Behind the rear doors of a transformer kiosk, uprights carry the guards that keep people off 10 kV parts.

- Stands on a steel floor (height 0) for good. Its front lies in the plane of the guards.
- A removable screen of 2.28 mm sheet is held by M5 screws at heights of 96, 996 and 1896 mm, on the upright's centre line.
- A fixed guard, from 1956 to 2436 mm up, is carried by its upper end.
- One upright carries a hinged mesh door of about 30 kg, whose weight acts 0.36 m to the side. Another carries hand levers, pulled with 250 N at 0.37 m.
- A live bar passes with its nearest lower edge 154 mm behind the guards' plane and 2286 mm up. Keep 120 mm from it.
- Indoors, unheated, damp.
- 360 a year, all alike.

The upright needs a flat face for guards, stiffness both ways and threads for the screen. Square steel tube, 50.8 × 50.8 × 5 mm, gives all three once it is sawn to length and tapped.

The door's moment is 300 N × 0.36 m = 108 N m. On a section modulus of about 11,900 mm³, with the tube's rounded corners, that is 9 MPa, so strength doesn't set the wall. The thread does: 5 mm holds six turns of M5, and no nut has to be reached inside the tube.

The length is 2216 mm. The top then lies 70 mm below the live bar and 103 mm from it horizontally, which is 125 mm in a straight line, and it still laps the upper guard by 260 mm. The three M5 holes go through the front wall only. All posts are drilled alike, so any of them fits any place. They are painted after welding, with the threads plugged.

The model, in build123d:

```python
"""Bay post, lying along X: +X is up and +Z faces the guards.

The origin is on the tube's axis at mid-length, 1108 mm above the steel floor.
BAY_TOP and MESH_MID are heights above the ground, which is 164 mm below that floor.
"""

from build123d import *

PLATE_3 = 3.04
CHANNEL = (76.2, 38.1, 5)
BLOCK_H = 85
FLOOR = BLOCK_H + CHANNEL[0] + PLATE_3
BAY_POST = (50.8, 50.8, 5)
BAY_TOP = 2380
MESH_MID = 1160
SCREEN_BOLT_PITCH = 900


def grid(step_x, step_y, nx, ny, centre=(0, 0)):
    return [(centre[0] + (i - (nx - 1) / 2) * step_x, centre[1] + (j - (ny - 1) / 2) * step_y) for i in range(nx) for j in range(ny)]


def pattern(sketch, spots, plane):
    return Sketch([plane.location * Pos(*spot) * sketch.face() for spot in spots])


def circles(d, spots=((0, 0),), plane=Plane.XY):
    with BuildSketch() as sketch:
        Circle(d / 2)
    return pattern(sketch.sketch, spots, plane)


def box_section(w, h, wall):
    with BuildSketch(Plane.YZ) as sketch:
        RectangleRounded(w, h, wall + 2)
        RectangleRounded(w - 2 * wall, h - 2 * wall, 2, mode=Mode.SUBTRACT)
    return sketch.sketch


with BuildPart() as post:
    extrude(box_section(*BAY_POST), (BAY_TOP - FLOOR) / 2, both=True)
    extrude(circles(5, grid(SCREEN_BOLT_PITCH, 0, 3, 1, (MESH_MID - (BAY_TOP + FLOOR) / 2, 0))), BAY_POST[1], mode=Mode.SUBTRACT)

result = post.part
```
